The appliance hose of an LPG regulator screws on this connector. Lengths are from the flat land on the regulator's body, outward positive.

- Hose side: G1/4 left-hand male, with a 60° inner cone for the hose's nose.
- Body side: an M12 × 1 left-hand thread from −2 to −12.5 mm. Its mouth is a plain bore, 12.5 mm wide and 2 mm deep. The land round it is 16.5 mm across, and there is room down to −15 mm.
- An O-ring, 10.5 × 1.2 mm, must seal in that mouth.
- Users tighten and loosen the hose nut with a spanner. The connector must stay put and needs a grip for a second spanner.
- 1.5 kg/h of propane at 30 mbar, with a loss of no more than 2 mbar.
- Outdoors and in salt air, −20 to +50 °C.
- 300,000 a year.

Two outside threads, a sealing cone and spanner flats make this a turned part. Brass C360 hexagon bar, 18 mm across flats, brings the flats with it; the piece is turned from both ends.

The hexagon is 13 mm long and bears on the land. Beyond it the G1/4 thread takes the last 10 mm, up to +26.6 mm. As both threads are left-hand, tightening the hose nut also tightens the connector; for loosening, a second spanner holds the hexagon. A user may leave that spanner out, and the connector could then unscrew with the nut and leak gas, so the M12 thread is also secured with thread locker, kept off the O-ring.

A groove 10.6 mm in diameter and 2 mm wide, next to the hexagon, holds the O-ring. It leaves 0.95 mm of radial room, so the 1.2 mm cord is squeezed 21%.

The bore is 7 mm from the hose side and steps down to 5.5 mm before the groove, where 2.5 mm of wall remains. At 1.5 kg/h the gas runs at about 9 m/s there, a velocity head of 0.8 mbar.

CAD program (CadQuery, mm):

```python
"""Outlet."""

from math import radians, sqrt, tan
import cadquery as cq

G14_D = 13.157
OUTLET_BORE = 7
CONE_D = 10
HEX_AF = 18
HEX_L = 13
NECK_AT = 14.8
OUTLET_L = 26.6
SPIGOT_D, SPIGOT_L, SPIGOT_BORE, BORE_STEP = 12, 13, 5.5, 4  # M12 x 1 left-hand, so that the hose nut tightens it
RELIEF_D = 10.6
RELIEF_W = 2

HEX_R = HEX_AF / sqrt(3) + 0.1
SPIGOT_PROFILE = [
    (SPIGOT_D / 2 - 0.8, -SPIGOT_L),
    (SPIGOT_D / 2, 0.8 - SPIGOT_L),
    (SPIGOT_D / 2, -RELIEF_W),
    (RELIEF_D / 2, -RELIEF_W),
    (RELIEF_D / 2, 0),
    (HEX_AF / 2, 0),
    (HEX_R, 0.7),
]
NIPPLE_PROFILE = [
    (HEX_R, HEX_L),
    (G14_D / 2, NECK_AT),
    (G14_D / 2, OUTLET_L - 0.9),
    (G14_D / 2 - 0.9, OUTLET_L),
]

cone = (CONE_D - OUTLET_BORE) / 2 / tan(radians(30))
tip = (OUTLET_BORE - SPIGOT_BORE) / 2 / tan(radians(59))  # a 118 degree drill
BORE_PROFILE = [
    (CONE_D / 2, OUTLET_L),
    (OUTLET_BORE / 2, OUTLET_L - cone),
    (OUTLET_BORE / 2, BORE_STEP),
    (SPIGOT_BORE / 2, BORE_STEP - tip),
    (SPIGOT_BORE / 2, -SPIGOT_L),
]

hexagon = cq.Workplane("XY").polygon(6, 2 * HEX_AF / sqrt(3)).extrude(OUTLET_L, both=True)

result = (
    cq.Workplane("XZ")
    .polyline(SPIGOT_PROFILE + NIPPLE_PROFILE + BORE_PROFILE)
    .close()
    .revolve(360, (0, 0, 0), (0, 1, 0))
    .intersect(hexagon)
)
```
